The tilting wrist of a welding robot needs a journal on its left side, with the drive shaft of the last axis running through its middle. Heights run outward from the wrist's cheek, which has a 26 mm bore with a 0.5 mm lead-in and M4 threads at (±17.5, ±8.5) mm. Outside, the journal carries a support bearing with 50 mm bore between 4 and 11 mm, loaded with up to 1.8 kN. Inside, a 10 mm shaft runs in two bearings, 22 mm across and 6 mm wide; a pulley's hub meets the outer one at 16 mm, and the pulley's body turns from 16.75 mm. The belt pulls with up to 200 N at 22 mm. Gear grease in the cheek must not reach the belt, and a 19 mm lip seal, 3 mm wide, is available; its lip runs on a ground 13 mm ring, 5.5 mm long, which is bonded to the shaft between the two bearings. Make 300 a year.

Everything here is round and must run true, because the shaft drives gears inside the cheek. I turn the part from 6061 bar.

A 26 mm spigot, 2.5 mm long with a small lead-in, locates it. Between the two lead-ins 1.5 mm of it bears on the bore, at 1,800/(26 x 1.5) = 46 MPa, and the four screws hold the flange down against tilting. Their heads are sunk 7 mm, so they clear the pulley. A 54 mm shoulder from 11 mm outward stops the support bearing.

The two shaft bearings sit at either end, 11.5 mm apart between centres. The 200 N belt pull then puts 200 x 20.5/11.5 = 357 N on the outer one; side by side, at 6 mm, it would be 500 N. The space between them holds the lip seal against a thin shoulder. A 28 x 2 mm O-ring under the flange, inside the screws, closes the other way out for the grease.

CAD program (CadQuery, mm):

```python
"""Trunnion."""

import cadquery as cq

FIT, LEAD = 0.04, 0.5  # play of a spigot, lead-in chamfer
SNUG = 0.016
BREAK = 0.3
FACE_GROOVE = 1.5  # its depth
CLEARANCE = 4.5
SPOT_FACE = 8
J6_INPUT_BEARING = (10, 22, 6)
J6_INPUT_SEAL = (13, 19, 3)
TRUNNION_SPIGOT = 26
TRUNNION_O_RING, CORD = 28, 2
GRIP = 9  # what the screws clamp

SEAT_71900 = (J6_INPUT_BEARING[1] - SNUG) / 2
SPIGOT = (TRUNNION_SPIGOT - FIT) / 2
BODY = 25 + SNUG / 2
SEAL = J6_INPUT_SEAL[1] / 2
TRUNNION_LONG, TRUNNION_SHOULDER = 16, 5.5
TRUNNION_BEARING = TRUNNION_LONG - J6_INPUT_BEARING[2]
INPUT_SEAL_BACK, INPUT_TRACK_Z = TRUNNION_BEARING - 1, TRUNNION_BEARING - TRUNNION_SHOULDER

# A turned profile (radius, height)
TRUNNION = [
    (SEAT_71900, -2.5 + BREAK), (SEAT_71900 + BREAK, -2.5),
    (SPIGOT - LEAD, -2.5), (SPIGOT, -2.5 + LEAD),
    (SPIGOT, 0),
    (BODY - LEAD, 0), (BODY, LEAD),
    (BODY, 11),
    (27, 11),
    (27, TRUNNION_LONG - LEAD), (27 - LEAD, TRUNNION_LONG),
    (SEAT_71900 + BREAK, TRUNNION_LONG), (SEAT_71900, TRUNNION_LONG - BREAK),
    (SEAT_71900, TRUNNION_BEARING),
    (8.5, TRUNNION_BEARING),
    (8.5, INPUT_SEAL_BACK),
    (SEAL, INPUT_SEAL_BACK),
    (SEAL, INPUT_TRACK_Z + BREAK), (SEAL + BREAK, INPUT_TRACK_Z),
    (SEAT_71900, INPUT_TRACK_Z),
]

piece = cq.Workplane("XZ").polyline(TRUNNION).close().revolve(360, (0, 0), (0, 1))

# The clearance holes, with counterbores where the heads are sunk
piece = (
    piece.faces(">Z")
    .workplane(origin=(0, 0, TRUNNION_LONG))
    .rarray(2 * 17.5, 2 * 8.5, 2, 2)
    .cboreHole(CLEARANCE, SPOT_FACE, TRUNNION_LONG - GRIP, TRUNNION_LONG)
)

# For the O-ring that keeps the grease inside a bolt circle
groove = (
    cq.Workplane("XY")
    .circle(TRUNNION_O_RING / 2 + CORD + 0.5)
    .circle((TRUNNION_O_RING - 1) / 2)
    .extrude(FACE_GROOVE)
)

result = piece.cut(groove)
```
